The top end of a transformer coil is finished with turns of loose insulating strip, which fill the outer layer above its last conductor. Something must bind them.

Datum: the middle of the coil's top face.
- The coil is an oval, 184 mm wide and 296 mm from front to back, with corners of 47 mm radius.
- The loose strip reaches 36 mm down from the top.
- Another binding starts 30 mm below the top; don't cover it.
- Four blocks press down on the coil's end with up to 1 kN each and tend to spread the strip.
- The next coil is 16 mm away and is bound too, so stay within 4 mm of the surface.

The part sits beside live conductors at up to 190 °C and is varnished and baked with the coil. It must not form a closed metal turn. 6,000 are needed a year.

A metal strap is excluded, because a closed turn round the core would carry current. Glass tape has the strength, insulates and stands the heat. It is wound on under tension, so it grips the strip at once, and the varnish later locks its wraps together.

The band is 30 mm wide, which fills the height down to the next binding and covers all but the lowest 6 mm of the loose strip. It is built up to 1 mm, giving 30 mm² of tape to resist spreading. Even with both coils bound, 14 mm stays open between them for air.

Because the tape is laid directly on the coil, it takes the oval's own shape, with corners of 47 mm radius inside and 48 mm outside. There is no buckle or knot to stand out into the gap.

The part in FreeCAD (millimetres):

```python
"""Coil band. Glass tape that binds the coil's upper edge packings. The origin is the middle of the band, 15 mm below the middle of the coil's top face."""

import FreeCAD as App
import Part
from FreeCAD import Vector

LEG_W, STACK = 90, 116  # the section of legs and yokes
LV_BUILD = 10
LAYER_TURNS = (32, 32, 32, 30)  # HV, with a duct after the second layer
LAYER_T = 4.7
PAPER_T = 0.4
LEG_LINER_T, FORMER_T, BARRIER_T = 2, 2, 2  # insulation from leg to LV, and from LV to HV
COIL_PLAY = 1  # a side, so that a coil drops over its lined leg
DUCT = 10
WEDGE_T = 6
BAND_W = 30
BAND_T = 1
FORMER_IN = Vector(LEG_W / 2 + LEG_LINER_T + COIL_PLAY, STACK / 2 + WEDGE_T, 0)
FORMER_OUT = FORMER_IN + Vector(FORMER_T, FORMER_T, 0)
LV_IN = FORMER_OUT + Vector(0, DUCT, 0)
BUILD_INS = [LV_IN, LV_IN + Vector(LV_BUILD, LV_BUILD + DUCT, 0)]
BUILD_OUTS = [inner + Vector(LV_BUILD, LV_BUILD, 0) for inner in BUILD_INS]
LV_OUT = BUILD_OUTS[-1]
BARRIER_IN = LV_OUT + Vector(0, DUCT, 0)
HV_IN = BARRIER_IN + Vector(BARRIER_T, BARRIER_T, 0)
LAYER_INS = [HV_IN + Vector(1, 1, 0) * (layer * (LAYER_T + PAPER_T)) + Vector(0, DUCT * (layer // 2), 0) for layer in range(len(LAYER_TURNS))]
LAYER_OUTS = [inner + Vector(LAYER_T, LAYER_T, 0) for inner in LAYER_INS]
HV_OUT = LAYER_OUTS[-1]


def oval(half, height):
    """One surface of a coil: flat over the leg's width, with round corners."""
    box = Part.makeBox(2 * half.x, 2 * half.y, height, Vector(-half.x, -half.y, -height / 2))
    corners = [e for e in box.Edges if abs(e.CenterOfMass.z) < 1e-6]
    return box.makeFillet(half.x - LEG_W / 2, corners)


def ring(inner, outer, height):
    return oval(outer, height).cut(oval(inner, height))


band = ring(HV_OUT, HV_OUT + Vector(BAND_T, BAND_T, 0), BAND_W)

result = band
Part.show(result)
```
